- The part covers the dust bin and main switch in the top of a round floor robot, and is opened by hand.
- All places in mm from the floor under the body's centre; x forward, y left.
- Hinge axis: x 25.5, z 55. Two hinge arms, 12 wide, at y 46 and -83.5, join the underside between x -0.5 and 17. The lid opens 104°.
- Fixed top panel ahead: rear edge at x 19.3, top at z 59.5.
- A control strip, 8 wide with round ends, lies on the seam at x 19 from y 63.5 to 139.5.
- Below: deck at z 56.8; ribs on the bin reach z 57.1 and must be held down.
- Room at each hinge arm: a recess in the deck, 15 wide, from x 7 to 15.5, with its floor at z 55.75; behind it the bin's top lies at z 56.
- Bumper bezel around it: radius 165 at z 57.2.
- A magnet in the deck at (-135, 12) pulls a steel disc, 12 × 0.5.
- Yearly number: 150,000.

The seam decides this lid. Its hinge axis lies under the fixed panel, so the lid's front edge swings over the panel's corner, which is 7.66 mm from the axis. A square edge would have its lower corner at 7.15 mm and would jam. I keep 0.7 mm of the edge upright and undercut the rest by 1.3 mm; its nearest point then passes at 7.79 mm. The notch round the control strip widens downward at 45° for the same swing.

The plate is ABS, moulded, 2.3 mm thick and 160 mm in radius, with its underside at z 57.2. That leaves 0.1 mm over the bin's ribs. A curved rib 0.4 mm high rests on the deck and sets the closed height.

Four small ribs stand 0.1 mm off the hinge arms' sides and locate them for welding, so no screw shows on top. A recess 12.3 mm wide and 0.5 mm deep takes the steel disc flush.

CAD program (FreeCAD, mm):

```python
"""Lid."""

import FreeCAD as App
import Part
from FreeCAD import Vector

TOP_R, TOP_Z, TOP_UNDER = 160, 59.5, 57.2
SEAM_X, SEAM = 19, 0.6
KEYS_Y, KEYS_W = (63.5, 139.5), 8
DECK_TOP = 56.8
HINGE_Y = [46, -83.5]
HINGE_W = 12
FOOT_Z = 56.05
MAGNET_AT = (-135, 12)

Z_AXIS = Vector(0, 0, 1)


def keys_outline(grow, z):
    r = KEYS_W / 2 + grow
    y0, y1 = KEYS_Y[0] + KEYS_W / 2, KEYS_Y[1] - KEYS_W / 2
    a, b = Vector(SEAM_X - r, y0, z), Vector(SEAM_X + r, y0, z)
    c, d = Vector(SEAM_X + r, y1, z), Vector(SEAM_X - r, y1, z)
    return Part.Wire([
        Part.Arc(a, Vector(SEAM_X, y0 - r, z), b).toShape(),
        Part.LineSegment(b, c).toShape(),
        Part.Arc(c, Vector(SEAM_X, y1 + r, z), d).toShape(),
        Part.LineSegment(d, a).toShape(),
    ])


def top_disc():
    disc = Part.makeCylinder(TOP_R, TOP_Z - TOP_UNDER, Vector(0, 0, TOP_UNDER))
    rim = [e for e in disc.Edges if abs(e.CenterOfMass.z - TOP_Z) < 0.01]
    return disc.makeFillet(0.7, rim)


edge, undercut = SEAM_X - SEAM / 2, 1.3
lid = top_disc()

section = [(edge, TOP_Z), (edge, TOP_Z - 0.7), (edge - undercut, TOP_UNDER), (200, TOP_UNDER), (200, TOP_Z)]
points = [Vector(x, -200, z) for x, z in section]
lid = lid.cut(Part.Face(Part.makePolygon(points + points[:1])).extrude(Vector(0, 400, 0)))

lid = lid.cut(Part.Face(keys_outline(0.4, TOP_Z)).extrude(Vector(0, 0, -0.7)))
flare = TOP_Z - 0.7 - TOP_UNDER  # 45 degrees
lid = lid.cut(Part.makeLoft([keys_outline(0.4, TOP_Z - 0.7), keys_outline(0.4 + flare, TOP_UNDER)],
                            True, True))  # clears the control strip as it swings

base = Vector(0, 0, DECK_TOP)
rib = Part.makeCylinder(145.7, TOP_UNDER - DECK_TOP, base, Z_AXIS, 160)
rib = rib.cut(Part.makeCylinder(144.5, TOP_UNDER - DECK_TOP, base))
additions = [rib.rotated(Vector(0, 0, 0), Z_AXIS, 100)]  # rests on the deck
for y in HINGE_Y:
    for side in (1, -1):
        corner = Vector(0, y + side * (HINGE_W / 2 + 0.6) - 0.5, FOOT_Z + 0.2)
        additions.append(Part.makeBox(15, 1, TOP_UNDER - FOOT_Z - 0.2, corner))  # locate the hinges for welding
lid = lid.multiFuse(additions).removeSplitter()

lid = lid.cut(Part.makeCylinder(12.3 / 2, 0.5, Vector(*MAGNET_AT, TOP_UNDER)))  # takes the magnet's steel disc flush

result = lid.removeSplitter()
Part.show(result)
```
